- Sprung lever at the hinge of an outdoor fuse. The link's taut tail holds it closed, and it then keeps a toggle from folding. When the link melts it swings 90° toward +x, frees the toggle and must draw out more than 26 mm of tail.
- Positions (x, z) in mm from its pivot axis, closed: x away from the fuse tube, z toward the tube's axis.
- Pivot: 5 pin between toggle hubs 22 apart. It carries a bush 17.5 long and a spring 12.7 across, giving 550 Nmm closed.
- Tooth to be held: 21 wide, tip at x = −7, top falling 10° from (−7, 13) toward the tube. It pushes up with 53 N.
- Tail: bare strand up to 4.5 thick, about 40 N. It leaves the tube at (−12, 35) and ends at a clamp near (−4, −20).
- End stop: toggle bar, underside z = −4, x = −21 to −12, 22 wide.
- Rain and salt for decades, never oiled; 3,000 a year.

One strip of 1.5 mm stainless 304, cut flat and bent, gives two ears for the pivot and a back for the tail. It needs no coating that the tail could rub off.

- **Ears:** 21 over the outside, so each clears its hub by 0.5. The 18 between them takes the bush. Each ear has a catch that laps 4 mm over the tooth, and the two share the 53 N.
- **Back:** it leans 20° toward the tube, which brings the tip in front of the bore, about 3 mm from the tube's end. The tail then comes out straight. With the tip 34 from the pivot, I estimate that a 90° swing draws 29 mm of tail, 3 more than needed.
- **Tip and foot:** rolled to outer radii of 4.5 and 7.5, so the taut strand turns mostly on curves, not on cut edges.
- **Lips:** 14 apart inside and 7 high, deeper than the 4.5 mm tail, so it can't slip off sideways.
- **Heels:** their edges lie flat against the toggle's bar at 90° and end the swing.

The model, in build123d:

```python
"""Flipper, about its pivot. Its back lies along z here; closed, as in the brief's positions, the whole part is turned 20° about the pivot, tip toward the tube. The tail comes over the rolled tip, between the lips, and leaves round the rolled foot."""

from math import cos, radians, sin
from build123d import *

PIN_D = 5
WING_UNDER = -4
TOOTH_X, CATCH_Z, CATCH_L, CATCH_SLOPE = -7, 13.3, 4, 10  # so sloped, the tooth's thrust helps the flipper off
FLIPPER_T, FLIPPER_W, FLIPPER_BACK, FLIPPER_TOP, FLIPPER_LEAN = 1.5, 21, 9, 34, 20
CHANNEL_W, CHANNEL_FROM, CHANNEL_DEEP = 17, 19.5, 7  # lips that keep the tail on the flipper
UP = (Align.CENTER, Align.CENTER, Align.MIN)


def polar(r, angle, about=(0, 0)):
    return about[0] + r * cos(radians(angle)), about[1] + r * sin(radians(angle))


def turned(points, angle, about=(0, 0)):
    return [tuple(Vector(p).rotate(Axis.Z, angle) + Vector(about))[:2] for p in points]


def outline(*corners):
    """A face through corners (x, y) or (x, y, radius)."""
    with BuildSketch() as sketch:
        with BuildLine():
            FilletPolyline(*[c[:2] for c in corners], radius=[c[2] if c[2:] else 0 for c in corners], close=True)
        make_face()
    return sketch.sketch


def beside(line, distance):
    """The polyline that runs at this distance on the left of line."""
    left = [(Vector(b) - Vector(a)).normalized().rotate(Axis.Z, 90) for a, b in zip(line, line[1:])]
    return [tuple(Vector(p) + (a + b) * (distance / (1 + a.dot(b))))[:2] for p, a, b in zip(line, left[:1] + left, left + left[-1:])]


def strip(line, t, *radii):
    """Section of a bent strip that lies on the left of line, with the inner radius of each bend."""
    near, far = list(line), beside(line, t)
    for i, r in enumerate(radii, 1):
        left = (Vector(line[i]) - Vector(line[i - 1])).cross(Vector(line[i + 1]) - Vector(line[i])).Z > 0
        near[i], far[i] = (*near[i], r + t * left), (*far[i], r + t * (not left))
    return outline(*near, *far[::-1])


t, back, ear, lip = FLIPPER_T, FLIPPER_BACK, FLIPPER_W / 2, CHANNEL_W / 2
foot, step, ear_top, nose = (back, -6.5), CHANNEL_FROM - 2, 14, polar(-CATCH_L, CATCH_SLOPE, (TOOTH_X, CATCH_Z))
catch, throat, heel = turned([polar(4, 125, nose), nose, (TOOTH_X, CATCH_Z)], -FLIPPER_LEAN), turned([(TOOTH_X, 8), (-6, -6)], -FLIPPER_LEAN), turned([(-WING_UNDER, -6), (-WING_UNDER, -17)], -FLIPPER_LEAN)
with BuildPart() as flipper:
    with BuildSketch(Plane.XZ):
        add(strip([polar(7, 210, foot), foot, (back, FLIPPER_TOP), (2.5, FLIPPER_TOP)], t, 6, 3))
    extrude(amount=ear - 2 * t, both=True)
    with Locations((0, 0, step)), GridLocations(0, 2 * (lip - 2 * t) + ear, 1, 2):  # the back narrows to the lips
        Box(2 * FLIPPER_TOP, ear, FLIPPER_TOP, align=UP, mode=Mode.SUBTRACT)
    for half, start, end, x, way in ((ear, 0, ear_top, back - 2 * t, -1), (lip, CHANNEL_FROM, FLIPPER_TOP - 6, back + t, 1)):  # bends of ear and lip
        with BuildSketch(Plane.XZ.offset(half - 2 * t)), Locations((back - t, start)):
            Rectangle(t, end - start, align=Align.MIN)
        revolve(axis=Axis((x, 2 * t - half, 0), (0, 0, way)), revolution_arc=90)
    with BuildSketch(Plane.XZ.offset(ear - t)):  # ear, with the catch and the heel
        add(outline((back - 2 * t, -14, 2), (back - 2 * t, ear_top), (0, 19.5, 3), (*catch[0], 1), *catch[1:], (*throat[0], 2), (*throat[1], 5), (*heel[0], 2), (*heel[1], 1)))
    extrude(amount=t)
    with BuildSketch(Plane.XZ.offset(lip - t)):
        add(outline((back + t, CHANNEL_FROM), (back + CHANNEL_DEEP, CHANNEL_FROM, 2), (back + CHANNEL_DEEP, FLIPPER_TOP + 2, 3), (back + t, FLIPPER_TOP + 2, 1)))
    extrude(amount=t)
    mirror(about=Plane.XZ)
    with Locations(Plane.XZ):
        Hole((PIN_D + 0.2) / 2)

result = flipper.part
```
